This lever kicks a toy robot's ball; 50,000 a year. Its datum is its pivot, arm raised; depths are from the robot's middle plane.

- Pivot: a 1.5 mm steel pin, free between faces at depths 5.85 and 11.5.
- Cam: axis 8.5 mm behind and 9.5 below, depths 8.75 to 11.35, radius 1.9 to 5.2. Gear teeth lie just inboard. It must lift the arm 23°; the arm falls back by weight.
- Stops: parallel to lines from the pivot at 27° and 55° below level, 1.4 mm outside them.
- Shell slot: 3.6 mm wide at depth 10, its roof 1.2 mm below the pivot.
- Paddle: its back is 22.8 mm ahead and 4.9 below, facing 21° upward. It has a socket 2.26 wide, 1.26 high and 2.43 deep, and above it a slot 1.76 wide with a catch 3.4 deep on the inboard side.

A blow of 4 N lands 8.2 mm outboard.

The slot's roof is lower than the pivot, while the paddle must face upward. So the arm slopes down 32° for 16 mm, bends at a knee and rises 21° to the paddle. At 2.2 mm thick it has 0.7 mm on each side in the slot.

A flat heel below the pivot rides on the cam. It is 1.8 mm wide and passes 0.55 mm beside the gear teeth. A sleeve 5.35 mm long on the pin keeps the arm from tilting under blows from the side.

A stiff tenon takes the blow: 4 N × 8.2 mm = 33 N mm, on 1.2 × 2.2² / 6 = 0.97 mm³, gives 34 MPa. Acetal yields near 60. The hook above it only retains the paddle. It is 0.8 mm thick and bends 0.4 mm on entry, a strain just under 4%, which acetal also takes. A raked barb draws in when pulled.

The injection moulding is cored 0.9 mm deep on its outer face for even walls.

CAD program (FreeCAD, mm):

```python
"""Left arm. A lever with the pivot at the origin: thigh, shin, hook and tenon ahead, and below the heel that the cam pushes forward.
x runs backward, y up and z outward; z = 0 is the arm's middle, at depth 10."""

import math
import FreeCAD as App
import Part
from FreeCAD import Vector

SIDES = (1, -1)
WHEEL_X = -11.5
WHEEL_R = 9
GEAR_W = 1.6
SMALL_W = 2.1
PIVOT_D = 1.5
RUNNING = 0.15
CAM_HIGH = 5.2
CAM_CLEAR = 0.55
CASE_HALF = 11.5
END_PLAY = 0.15
SECOND_AT = 4.5
CAM_AT = SECOND_AT + GEAR_W + SMALL_W + CAM_CLEAR
ARM_Y, ARM_T, THIGH_L, THIGH_H, THIGH_SLOPE, SHIN_L, SHIN_H, SHIN_SLOPE = 10, 2.2, 16, 2.8, 32, 9.9, 3.6, 21
ARM_RIM, ARM_GROOVE = 0.85, 0.9
HOOK_H = 2.6
HOOK_T = 0.8
HOOK_END = 4.4
TENON_H = 1.2
TENON_L = 2.4
HOOK_SLIT = 0.5
BARB_AT = 3.6
BARB_H = 0.45
BARB_RAKE = 10
PIVOT = (-20, 18.5)
HUB_R = 2.1
SLEEVE_R = 1.7
SLEEVE_AT = 6
HEEL_FACING, HEEL_FROM, HEEL_TO, HEEL_TIP_R, HEEL_SLIM = 160, 3.3, 9.7, 0.7, 2.6


def sin(angle):
    return math.sin(math.radians(angle))


def cos(angle):
    return math.cos(math.radians(angle))


def tan(angle):
    return math.tan(math.radians(angle))


def polar(radius, angle):
    return Vector(radius * cos(angle), radius * sin(angle), 0)


AXLE = Vector(WHEEL_X, WHEEL_R, 0)
KNEE = polar(THIGH_L, 180 + THIGH_SLOPE)
WRIST = KNEE + polar(SHIN_L, 180 - SHIN_SLOPE)


def outline(*corners):
    """A closed wire through the corners."""
    points = [Vector(c[0], c[1], 0) for c in corners]
    return Part.makePolygon(points + points[:1])


def prism(wire, bottom, top):
    """The flat wire's area, filled from bottom to top along z."""
    area = Part.Face(wire)
    area.translate(Vector(0, 0, bottom))
    return area.extrude(Vector(0, 0, top - bottom))


def rounded(solid, radius, *corners):
    """Fillets the upright edges nearest to the corners of a prism."""
    middle = solid.BoundBox.Center.z
    edges = []
    for c in corners:
        place = Vector(c[0], c[1], middle)
        edges.append(min(solid.Edges, key=lambda e: e.CenterOfMass.distanceToPoint(place)))
    return solid.makeFillet(radius, edges)


def leg(inset, start, end, bottom, top):
    """Thigh and shin, from start along the thigh to end along the shin, with a rounded knee."""
    down, up = 180 + THIGH_SLOPE, 180 - SHIN_SLOPE
    edges = []
    for s in SIDES:
        a, b = polar(s * (THIGH_H / 2 - inset), down + 90), polar(s * (SHIN_H / 2 - inset), up + 90)
        knee = KNEE + a + polar((b - a).dot(polar(1, up + 90)) / sin(down - up), down)
        edges.append([polar(start, down) + a, knee, KNEE + polar(end, up) + b])
    solid = prism(outline(*edges[0], *edges[1][::-1]), bottom, top)
    for (_, knee, _), radius in zip(edges, (4.5 - inset, 1 + inset)):
        solid = rounded(solid, radius, knee)
    return solid


normal, along = polar(1, HEEL_FACING), polar(1, HEEL_FACING + 90)
face = AXLE - Vector(*PIVOT, 0) + normal * CAM_HIGH
face = face - along * face.dot(along)
knuckle, tip = face + along * HEEL_FROM, face + along * HEEL_TO + normal * HEEL_TIP_R
inner, forward = SLEEVE_AT - ARM_Y, polar(1, 180 - SHIN_SLOPE)

arm = leg(0, 0, SHIN_L, -ARM_T / 2, ARM_T / 2)
hub = Part.makeCylinder(HUB_R, ARM_T, Vector(0, 0, -ARM_T / 2))
arm = arm.fuse(hub).removeSplitter()

# The heel passes beside the output gear's teeth
heel_z = CAM_AT + CAM_CLEAR - ARM_Y
back, front = tip - normal * HEEL_TIP_R, tip + polar(HEEL_TIP_R, 180)
hollow = front + Vector(0, HEEL_SLIM, 0)
sides = Part.makePolygon([front, hollow, polar(HUB_R - 0.1, 225), polar(HUB_R - 0.1, 35), knuckle, back])
toe = Part.Arc(back, tip + along * HEEL_TIP_R, front).toShape()
heel = prism(Part.Wire(sides.Edges + [toe]), heel_z, ARM_T / 2)
thigh = Part.makeBox(THIGH_L / 2, THIGH_H, ARM_T / 2 - heel_z, Vector(0, -THIGH_H / 2, heel_z))
thigh = thigh.rotated(Vector(0, 0, 0), Vector(0, 0, 1), 180 + THIGH_SLOPE)
heel = heel.fuse(thigh).removeSplitter()
for corner, radius in ((knuckle, 1), (hollow, 4), (polar(HUB_R, 250), 1)):
    heel = rounded(heel, radius, corner)
arm = arm.fuse(heel).removeSplitter()
arm = arm.cut(leg(ARM_RIM, HUB_R + 0.8, SHIN_L - ARM_RIM, ARM_T / 2 - ARM_GROOVE, ARM_T / 2))

# The hook holds the paddle on; it bends 0.4 outward as it goes in, a strain of under 4%, and a pull draws its raked barb in.
wrist = App.Placement(WRIST, App.Rotation(forward, Vector(0, 0, 1), polar(1, 90 - SHIN_SLOPE), "ZXY"))
b, point = HOOK_T / 2, BARB_AT - BARB_H * tan(BARB_RAKE)
hook = prism(
    outline((0, b), (HOOK_END, b), (HOOK_END, -b), (point + 0.15, -b - BARB_H), (point, -b - BARB_H), (BARB_AT, -b), (0, -b)),
    SHIN_H / 2 - HOOK_H,
    SHIN_H / 2,
)
hook = rounded(hook, 0.4, (HOOK_END, b), (HOOK_END, -b))

# The stiff tenon under it takes the blows on the paddle's toe
slit = Part.makeBox(TENON_L + HOOK_SLIT, ARM_T, TENON_H + HOOK_SLIT, Vector(0, -ARM_T / 2, -SHIN_H / 2))
hook = hook.cut(slit)
w = ARM_T / 2
tenon = prism(
    outline((0, -w), (TENON_L - 0.2, -w), (TENON_L, -w + 0.2), (TENON_L, w - 0.2), (TENON_L - 0.2, w), (0, w)),
    -SHIN_H / 2,
    -SHIN_H / 2 + TENON_H,
)
for part in (hook, tenon):
    arm = arm.fuse(part.transformed(wrist.toMatrix()))

# A long sleeve on the pin, and a thrust face toward the cover
sleeve = Part.makeCylinder(SLEEVE_R, CASE_HALF - END_PLAY - SLEEVE_AT, Vector(0, 0, inner))
arm = arm.fuse(sleeve).removeSplitter()
bore_r = (PIVOT_D + RUNNING) / 2
bore = Part.makeCylinder(bore_r, ARM_T - inner, Vector(0, 0, inner))
lead_in = Part.makeCone(bore_r + 0.2, bore_r - 0.1, 0.3, Vector(0, 0, inner))
arm = arm.cut(bore).cut(lead_in)

result = arm.removeSplitter()
Part.show(result)
```
